- Keeps spray and wash water out of a drone's electronics bay, between the body's rim and a removable plastic cover.
- Coordinates in mm: centre plane x = 0, ground z = 0, nose toward −y.
- The rim is the top of a 3 mm wall. Its outside runs (±59, −337), (±140, −259), (±142, −193), (±127, −181), (±174, −121), then straight across at y −121. Behind y −126 and outside x ±85 there is no such wall under the gasket: it lies on the flat top of a screwed-on aluminium rail cover, flush with the rim. Where wall and rail cover meet, a gap 0.3 wide and 3.5 deep runs across under the gasket, at four places. The wall has 1° of draft, so at the low nose its faces lie 0.5 further in.
- Rim height: z = 413 + 0.18y back from y −305. Ahead of that it drops from 358 to 325.5 at y −332, then runs level.
- The cover comes down nearly vertically and stops 1.6 above the rim, measured upright. Six M3 screws hold it, 95 to 280 apart, so it can't press hard.
- Oil-borne pesticide, fertiliser, sun.
- It stays on the rim when the cover is off. 3,000 a year.

The screws are few and far apart, so solid rubber would bow the cover between them. I take a soft closed-cell sponge of NBR blended with PVC. The NBR stands oil-borne sprays, and the PVC guards it against sun and ozone, which crack plain NBR.

At the nose the rim drops 33 mm within 27 mm of length. A ring cut from flat sheet would have to be bent and stretched round that step, so this one is pressed in a mould that follows the rim. It comes out as one closed ring, without a joint to leak.

It is 2.8 mm wide: flush with the wall's inside, and 0.2 mm in from its outside. Only at the nose, where the draft sets the wall 0.5 mm further in, does it overhang the outside, by 0.3 mm; it is still under the cover's edge there. Its free height is 2.2 mm, measured upright like the gap. Closing to 1.6 mm squeezes it by 27%, on the steep part as on the level. It is glued to the rim, so that it stays put when the cover comes off. It bridges the four gaps beside the rail cover but doesn't fill them, and water could creep in beneath it. So they must be filled flush with polyurethane sealant before the gasket is glued on.

CAD program (CadQuery, mm):

```python
"""Canopy gasket."""

import math
import cadquery as cq

SWEEP = 38
WING_X, WING_Y = 164, 165
FRONT = -1
COLLAR_X = -19
FRAME_WALL = 3
RIM_Z, RIM_RISE = 413, 0.18
NOSE_X, NOSE_Y, NOSE_RIM_Z, NOSE_KINK_Y = 59, -337, 323, -305
CHEEK_X, CHEEK_Y = 140, -259
TAIL_LEVEL_Y = 183
WING_ROOT = -35
WING_WALL = COLLAR_X
WING_CORNER = 40
COVER_EDGE = {FRONT: -121}
GASKET_FREE = 2.2


def rim_z(y):
    return RIM_Z + RIM_RISE * y


def on_wing(end, along, across):
    """A point of the right wing at that end, in plan."""
    c, s = math.cos(math.radians(SWEEP)), math.sin(math.radians(SWEEP))
    return (WING_X + along * c + across * s, end * (WING_Y + along * s - across * c))


def both_sides(half):
    """Points of the right half, and their mirror images in the order that closes an outline."""
    return [*half, *[(-x, y) for x, y in reversed(half)]]


def inset(outline, by):
    """An anticlockwise outline with each side moved inward."""
    moved = []
    for a, b, c in zip(outline[-1:] + outline[:-1], outline, outline[1:] + outline[:1]):
        u = (cq.Vector(*b) - cq.Vector(*a)).normalized()
        v = (cq.Vector(*c) - cq.Vector(*b)).normalized()
        k = by / (1 + u.dot(v))
        moved.append((b[0] - (u.y + v.y) * k, b[1] + (u.x + v.x) * k))
    return moved


def walled(outline, wall, r):
    """An upright prism that has the outline, less wall."""
    return (
        cq.Workplane("XY", origin=(0, 0, 250))
        .polyline(inset(outline, wall))
        .close()
        .extrude(200)
        .edges("|Z")
        .fillet(r)
    )


def across(profile):
    """A side profile (y, z), run across the whole width."""
    return cq.Workplane("YZ").polyline(profile).close().extrude(300, both=True)


NOSE_PLAN = [(NOSE_X, NOSE_Y), (CHEEK_X, CHEEK_Y), on_wing(FRONT, 0, WING_ROOT)]


def wing_wall_at(end, y):
    (x0, y0), (x1, y1) = (on_wing(end, WING_WALL, across) for across in (WING_ROOT, WING_CORNER))
    return (x0 + (x1 - x0) * (y - y0) / (y1 - y0), y)


SEAL_PLAN = {
    FRONT: both_sides([*NOSE_PLAN, on_wing(FRONT, WING_WALL, WING_ROOT), wing_wall_at(FRONT, COVER_EDGE[FRONT])]),
}


def below_rim(lift=0):
    """All that lies under the frame's rim, which dips at the nose and runs level at the tail."""
    dip = (rim_z(NOSE_KINK_Y) - NOSE_RIM_Z) / (NOSE_KINK_Y - NOSE_Y)
    line = [
        (500, rim_z(TAIL_LEVEL_Y)),
        (TAIL_LEVEL_Y, rim_z(TAIL_LEVEL_Y)),
        (NOSE_KINK_Y, rim_z(NOSE_KINK_Y)),
        (NOSE_Y + 5, NOSE_RIM_Z + 5 * dip - 3),
        (-500, NOSE_RIM_Z + 5 * dip - 3),
    ]
    return across([(-500, 200), (500, 200), *[(y, z + lift) for y, z in line]])


end = FRONT

gasket = (
    walled(SEAL_PLAN[end], 0.2, 2)
    .cut(walled(SEAL_PLAN[end], FRAME_WALL, 2))
    .intersect(below_rim(GASKET_FREE))
    .cut(below_rim())
)

result = gasket
```
